We need the lower half of a splash-proof electronics box on a flying craft. Radios and a satellite receiver work inside, and the crew wants to see the status lights.

Datum: the middle of the box's floor. A tray of 210 × 156 mm lies on the floor; with everything on it, it needs 90 mm of height up to the rim. The lid's skirt is about 306 × 194 mm inside at the height of the rim, which must go into it under a foam gasket. Two straps, 166 mm apart, pull lid and box down on a stand 200 mm wide.

Eleven leads and a breather enter from below, beside the stand, through M12 fittings. Their nuts inside are 21 mm across corners.

Contents weigh about 0.6 kg and see 2 g. Two boxes a year, as light as possible.

Light, clear and open to radio means thin clear plastic, so I vacuum-form PETG. One simple raised tool serves, which two boxes a year can bear.

At the rim the tub is 302 × 190 mm, which leaves about 2 mm to the lid's skirt all round. It is 94 mm deep with a nominal 1.3 mm wall. The sheet shrinks onto the tool as it cools, so the sides have 4° of draft. Corners of 34 mm radius and an 8 mm edge round the floor keep the sheet from thinning there.

The draft brings the floor down to about 289 × 177 mm, still room for the tray. Twelve 12.3 mm holes stand in two rows at ±122 mm, outside the stand and clear of the tray. Their 25 mm pitch leaves 4 mm between the nuts' corners. They are drilled after trimming.

The part in CadQuery (millimetres):

```python
"""Box tub. Bottom up, as it comes off its tool."""

import math
import cadquery as cq

SIDES = (1, -1)
CLEAR = {2.2: 2.5, 2.9: 3.2, 3: 3.4, 4: 4.5, 4.2: 4.5, 5: 5.5, 6: 6.6, 10: 10.2, 12: 12.3}
CASE, CASE_R, CASE_T, CASE_DRAFT, CASE_EDGE = (302, 190, 94), 34, 1.3, 4, 8  # at the rim
BOX_PORTS = [(s * 122, 25 * (k - 2.5)) for s in SIDES for k in range(6)]


def drafted(length, width, radius, depth, edge, inset):
    """A dish with its rim on z = 0 and its bottom toward +z, made smaller all over by inset."""
    taper = (depth - inset) * math.tan(math.radians(CASE_DRAFT))

    def outline(less):
        return (
            cq.Sketch()
            .rect(length - 2 * less, width - 2 * less)
            .vertices()
            .fillet(radius - less)
            .reset()
        )

    rim = outline(inset)
    bottom = outline(inset + taper).moved(cq.Location(cq.Vector(0, 0, depth - inset)))
    return (
        cq.Workplane("XY")
        .placeSketch(rim, bottom)
        .loft(ruled=True)
        .faces(">Z")
        .edges()
        .fillet(edge - inset)
    )


def tub_form(inset):
    return drafted(CASE[0], CASE[1], CASE_R, CASE[2], CASE_EDGE, inset)


ports = (
    cq.Workplane("XY")
    .workplane(offset=CASE[2] - 2 * CASE_T)
    .pushPoints(BOX_PORTS)
    .circle(CLEAR[12] / 2)
    .extrude(2 * CASE_T)
)

result = tub_form(0).cut(tub_form(CASE_T)).cut(ports)
```
